- Holds the rear end of an arm that presses a sewer robot against the pipe's crown, and stows four spare posts.
- Datum: top of the body's lid, on the centre line, under the pivot axis; y runs to the rear, z up.
- Pivot: 8 mm pin, 70 mm long, at z 9. The arm's knuckle is 48 mm wide, reaches 9 mm from the pin and swings up 20 degrees.
- Body: M6 threads under the lid at x ±32, y 16. The lid is 78 mm wide and ends at y 23.
- Posts: 32 mm thick, in line, about 1 kg in all, with M24 x 1.5 studs 16 mm long. Their axis runs forward at x −62, z −9. The body's side is at x −41.
- The arm pulls the pin up with 1.6 kN while it presses, or at the end of its swing with about 1.8 kN forward and 1 kN up.
- Sewage and spray. 20 a year.

The upward pull of 1.6 kN strains the screws most. It acts 16 mm ahead of them, so the hinge tries to tip over its rear edge, 7 mm behind them. That multiplies the load: 1.6 x 23 / 7 = 5.3 kN, or 2.6 kN for each M6 screw, which it carries easily.

One piece milled from stainless 304 does both jobs without a weld in sewage. Two cheeks, 10.8 mm thick, stand 48.4 mm apart and leave the knuckle 0.2 mm a side. The pin is pressed into 7.98 mm bores, and a set screw from above locks it. The 8 mm heel behind the cheeks takes the screws and also clamps the rear of the lid.

On the right the heel runs out into an ear that hangs beside the body, 0.5 mm clear of it. The ear is 14 mm thick, threaded M24 x 1.5 right through, with 5 mm of wall outside the thread. The first post screws in there and carries the others.

The model, in FreeCAD:

```python
"""Brace hinge. Its heel also holds down the rear of the lid; the posts ride in its ear.
It is drawn where it sits on the robot: the brief's datum lies at (0, 494, 269) here, and the axes point the same way."""

import math

import FreeCAD as App
import Part
from FreeCAD import Vector

PRESS = 0.02
BODY_HALF = 41
BODY_REAR = 517
REAR_TOP = 265
LID_HALF = 39
REAR_LID_T = 4
LID_TOP = REAR_TOP + REAR_LID_T
BRACE_Y = 494
BRACE_Z = 278
BRACE_PIN = 8
KNUCKLE_HALF = 24
HINGE_HALF = 35
HEEL_T = 8
POST_D = 32
POST_THREAD = 24
POST_RACK = Vector(-62, 503, 260)  # where they ride while they aren't used
LEFT = Vector(1, 0, 0)
AHEAD = Vector(0, -1, 0)
UP = Vector(0, 0, 1)
SIDES = (1, -1)


def block(x0, x1, y0, y1, z0, z1):
    return Part.makeBox(x1 - x0, y1 - y0, z1 - z0, Vector(x0, y0, z0))


def plain(places, d, depth, way=UP):
    """Holes at places; way points out of the piece."""
    return [Part.makeCylinder(d / 2, depth, p, way * -1) for p in places]


HINGE_SCREWS = [Vector(s * 32, 510, LID_TOP + HEEL_T) for s in SIDES]
PIN_LOCKS = [Vector((KNUCKLE_HALF + HINGE_HALF) / 2, BRACE_Y, BRACE_Z + 8)]

x, y, z = POST_RACK

corners = [Vector(-HINGE_HALF, a, b) for a, b in (
    (BRACE_Y - 8, BRACE_Z),
    (BRACE_Y - 8, LID_TOP),
    (y, LID_TOP),
    (y, LID_TOP + HEEL_T),
    (BRACE_Y + 8, LID_TOP + HEEL_T),
    (BRACE_Y + 8, BRACE_Z + 8),
    (BRACE_Y, BRACE_Z + 8),
)]
edges = [Part.LineSegment(p, q).toShape() for p, q in zip(corners, corners[1:])]
middle = Vector(-HINGE_HALF, BRACE_Y - 8 * math.sqrt(0.5), BRACE_Z + 8 * math.sqrt(0.5))
edges.append(Part.Arc(corners[-1], middle, corners[0]).toShape())
knuckles = Part.Face(Part.Wire(edges)).extrude(Vector(2 * HINGE_HALF, 0, 0))

heel = block(x, LID_HALF, y, BODY_REAR, LID_TOP, LID_TOP + HEEL_T)
ear = block(x - POST_D / 2 - 1, -BODY_HALF - 0.5, y, BODY_REAR, z - POST_D / 2 - 1, LID_TOP + HEEL_T)
hinge = knuckles.multiFuse([heel, ear]).removeSplitter()

hinge = hinge.cut(block(-KNUCKLE_HALF - 0.2, KNUCKLE_HALF + 0.2, BRACE_Y - 9, BRACE_Y + 10, LID_TOP, BRACE_Z + 9))
holes = plain([Vector(HINGE_HALF, BRACE_Y, BRACE_Z)], BRACE_PIN - PRESS, 2 * HINGE_HALF, LEFT)
holes += plain(HINGE_SCREWS, 6.6, HEEL_T)
holes += plain(PIN_LOCKS, 4, 8)
holes += plain([POST_RACK], POST_THREAD, BODY_REAR - y, AHEAD)
for hole in holes:
    hinge = hinge.cut(hole)

result = hinge
Part.show(result)
```
